The canopy of a diesel generator set has two roofs of 2 mm steel sheet, 992 and 1,168 mm long, whose flat tops are 834 mm wide between the bends at their sides and held only round their edges. Each needs a stiffener across its width, on the underside and in the middle of its lined area, so that the sheet doesn't sag or drum above an engine and alternator that run at 1500 rpm. Foam mats 25 mm thick are glued to the roof on both sides of the stiffener and should form an even ceiling with it; rain must find no new hole in the roof, and 600 stiffeners are used a year.

A flat 2 mm sheet is limp over this width, so the bow adds depth. It is a hat section folded from 2 mm DC01, with four straight bends that a press brake makes without special tools.

The hat is 25 mm deep, as thick as the foam, so it ends level with the mats. Its crown is 40 mm wide, and a brim of 18 mm on each side lies flat against the roof. The brims are welded on from below, so the roof needs no screw holes.

The section's second moment is about 23,000 mm⁴. The same 76 mm strip of plain roof has 76 x 2³ / 12 = 51 mm⁴, so the bow is over 400 times as stiff.

At 810 mm long, it spans nearly all of the flat top and stops 12 mm short of the bends on both sides. One length fits both roofs, as they have the same cross-section.

The model, in FreeCAD:

```python
"""Roof bow."""

import FreeCAD as App
import Part
from FreeCAD import Vector

SHEET = 2
END_TOP_Y = 405
LINING = 25
BOW_W, BOW_FLANGE = 40, 18  # a hat section across the middle of each roof's lined area


def outline(*corners):
    """A face square to Y with right-angled corners (x, z, radius), sharp where the radius is 0."""
    points = [Vector(x, -END_TOP_Y, z) for x, z, radius in corners]
    arcs, starts, ends = [], [], []
    for i, (x, z, radius) in enumerate(corners):
        point = points[i]
        back = (points[i - 1] - point).normalize()
        ahead = (points[(i + 1) % len(points)] - point).normalize()
        start, end = point + back * radius, point + ahead * radius
        starts.append(start)
        ends.append(end)
        if radius:
            centre = point + (back + ahead) * radius
            middle = centre - (back + ahead).normalize() * radius
            arcs.append(Part.Arc(start, middle, end).toShape())
        else:
            arcs.append(None)

    edges = []
    for i, arc in enumerate(arcs):
        if arc:
            edges.append(arc)
        edges.append(Part.LineSegment(ends[i], starts[(i + 1) % len(starts)]).toShape())
    return Part.Face(Part.Wire(edges))


def make_roof_bow():
    half, brim = BOW_W / 2 - SHEET, BOW_W / 2 + BOW_FLANGE
    wall = BOW_W / 2
    inside, outside = SHEET, 2 * SHEET  # bend radii
    section = outline(
        # upper face
        (brim, 0, 0),
        (half, 0, outside),
        (half, SHEET - LINING, inside),
        (-half, SHEET - LINING, inside),
        (-half, 0, outside),
        (-brim, 0, 0),
        # lower face
        (-brim, -SHEET, 0),
        (-wall, -SHEET, inside),
        (-wall, -LINING, outside),
        (wall, -LINING, outside),
        (wall, -SHEET, inside),
        (brim, -SHEET, 0),
    )
    return section.extrude(Vector(0, 2 * END_TOP_Y, 0))


result = make_roof_bow()
Part.show(result)
```
